A racing quadcopter's video aerial, a whip on a 1.13 mm lead, needs a light support that keeps it above the propellers without screening its signal. The support pushes into a soft upright socket on the tail, 7.1 mm deep with a 4.6 mm bore made to squeeze a 5 mm foot, and the lead enters from below; the socket's floor is 20.5 mm above the base plate, the propeller screws reach 20 mm, and nothing may stand higher than 75 mm. The craft races 30° to 50° nose-down, where the aerial should be near upright, and it often lands on its back, so the part must bend and recover; 2,000 a year are wanted.

Metal would screen the aerial, so this is nylon tube, PA6, which also flexes in a crash. Tube of 5 mm outside with a 1 mm wall leaves a 3 mm bore for the lead. Cutting and bending stock tube needs no mould.

The first 7.5 mm is straight, to fill the 7.1 mm socket. The tube then curves aft through 22° on a 60 mm radius and ends in 9.5 mm of straight. With the craft 30° to 50° nose-down, the top end leans 8° to 28° forward, where a straight tube would lean the full 30° to 50°.

About 40 mm of tube puts the tip some 60 mm above the plate, well over the propellers and under the 75 mm limit. Nylon springs back from a cold bend, so it has to be bent hot and cooled on its former to keep the curve.

CAD program (CadQuery, mm):

```python
"""Stick. The origin is the middle of its foot's lower end, on the socket's floor, 20.5 mm above the base plate; z is up and +y aft."""

import math

import cadquery as cq

STICK_D, STICK_WALL, STICK_FOOT, STICK_BEND, STICK_R, STICK_END = 5, 1, 7.5, 22, 60, 9.5

bend = math.radians(STICK_BEND)
path = (
    cq.Workplane("YZ")
    .lineTo(0, STICK_FOOT)
    .tangentArcPoint((STICK_R * (1 - math.cos(bend)), STICK_R * math.sin(bend)))
    .polarLine(STICK_END, 90 - STICK_BEND)
    .wire()
)

result = (
    cq.Workplane("XY")
    .circle(STICK_D / 2)
    .circle(STICK_D / 2 - STICK_WALL)
    .sweep(path)
)
```
